- Keeps the bumper of a round floor robot from lifting off. It is fitted from below, after the bumper.
- Datum: body centre and floor; bearings from the robot's left, 270 degrees at the nose.
- Bumper: a half ring with a recess of radius 179.3 mm, from height 15 up to a seat at 18.2 mm. Six ribs for fixing, with pilot holes for 2.2 mm tapping screws, at radius 176.2 mm, at 187, 210, 250, 290, 330 and 353 degrees.
- Chassis: edge at radius 169 mm, underside at 14 mm. Between 240 and 300 degrees the underside slopes up.
- Bottom cover: radius 159.5 mm, underside at 12 mm.
- The bumper moves 4 mm straight back, or swings 1.4 degrees either way about a pin 159.6 mm ahead of the centre, and must stay free.
- Upward pull on the bumper: 10 N, on at least two places.
- Thresholds slide along underneath.
- 300,000 a year.

The bumper has to go on from above and then stay on, so the catch is a separate strip, moulded in PC-ABS and screwed into the six ribs.

The strip is an arc 3.2 mm thick. Its inner radius of 173.2 mm leaves the chassis edge the 4 mm of travel and 0.2 mm more. Four tongues reach 5 mm under the chassis, 0.3 mm below it. Their tips end 4.5 mm from the bottom cover, again the travel with a little to spare. They stand at 200, 230, 310 and 340 degrees, clear of the sloping nose. When the bumper swings, the tongues on one side move out by up to 3.7 mm, which leaves 1.3 mm under the chassis.

The tongues' undersides slope, so a threshold slides past. The slope thins their root to about 0.6 mm. At 5 N, 4.2 mm from the root and over 18 mm of width, that gives about 18 MPa, and about 33 MPa on a tongue that has swung out, where the lever is 7.9 mm. PC-ABS bears both; it would not bear lifting the robot by its bumper.

Screw heads sink 1.8 mm. A flat at the nose keeps the gate's stub off the bumper.

The model, in CadQuery:

```python
"""Bumper strip."""

import math
import cadquery as cq

DRAFT = 0.6
GATE_SINK = 0.5  # a flat or a pocket of this depth keeps a gate's stub off the next piece
SMALL_CLEAR = 2.5
SMALL_HEAD = 4.8
BODY_R = 181
BELLY_Z, FLOOR_Z = 12, 14
BUMPER_TRAVEL = 4
BUMPER_Z = 15
REBATE_R = 179.3
REBATE_Z = 18.2
STRIP_SCREW_R, STRIP_SCREWS, STRIP_TONGUES = 176.2, (187, 210, 250, 290, 330, 353), (200, 230, 310, 340)
CHASSIS_FRONT_R = 169
BELLY_R = 159.5


def polar(r, angle):
    return (r * math.cos(math.radians(angle)), r * math.sin(math.radians(angle)))


def spin(profile, angles=(0, 360)):
    """A solid of revolution from a profile in radius and height."""
    solid = cq.Workplane("XZ").polyline(profile).close().revolve(angles[1] - angles[0], (0, 0, 0), (0, 1, 0))
    return solid.rotate((0, 0, 0), (0, 0, 1), angles[0])


ports = [polar(STRIP_SCREW_R, a) for a in STRIP_SCREWS]
inner, outer, tip = CHASSIS_FRONT_R + BUMPER_TRAVEL + 0.2, REBATE_R - 0.15, BELLY_R + BUMPER_TRAVEL + 0.5
height = REBATE_Z - BUMPER_Z
lean = height * math.tan(math.radians(DRAFT))
base = cq.Workplane("XY", origin=(0, 0, BUMPER_Z))

ring = spin([(inner, BUMPER_Z), (outer, BUMPER_Z), (outer - lean, REBATE_Z), (inner + lean, REBATE_Z)])
wedge = (
    base.polyline([
        (0, 0),
        polar(BODY_R, STRIP_SCREWS[0] - 1.5),
        (-BODY_R, GATE_SINK - outer),  # flat for the gate
        (BODY_R, GATE_SINK - outer),
        polar(BODY_R, STRIP_SCREWS[-1] + 1.5),
    ])
    .close()
    .extrude(height, taper=DRAFT)
)
strip = ring.intersect(wedge)

for a in STRIP_TONGUES:  # they reach under the chassis, and slope toward a threshold
    tongue = spin(
        [
            (tip, BELLY_Z + 0.8),
            (tip + 2, BELLY_Z),
            (inner - 2, BELLY_Z),
            (outer - 2, BUMPER_Z),
            (inner, BUMPER_Z),
            (inner - 0.03, FLOOR_Z - 0.3),
            (tip, FLOOR_Z - 0.3),
        ],
        angles=(a - 3, a + 3),
    )
    strip = strip.union(tongue)

strip = strip.cut(base.pushPoints(ports).circle((SMALL_HEAD - 0.3) / 2).extrude(1.8))
strip = strip.cut(base.pushPoints(ports).circle(SMALL_CLEAR / 2).extrude(height))

result = strip
```
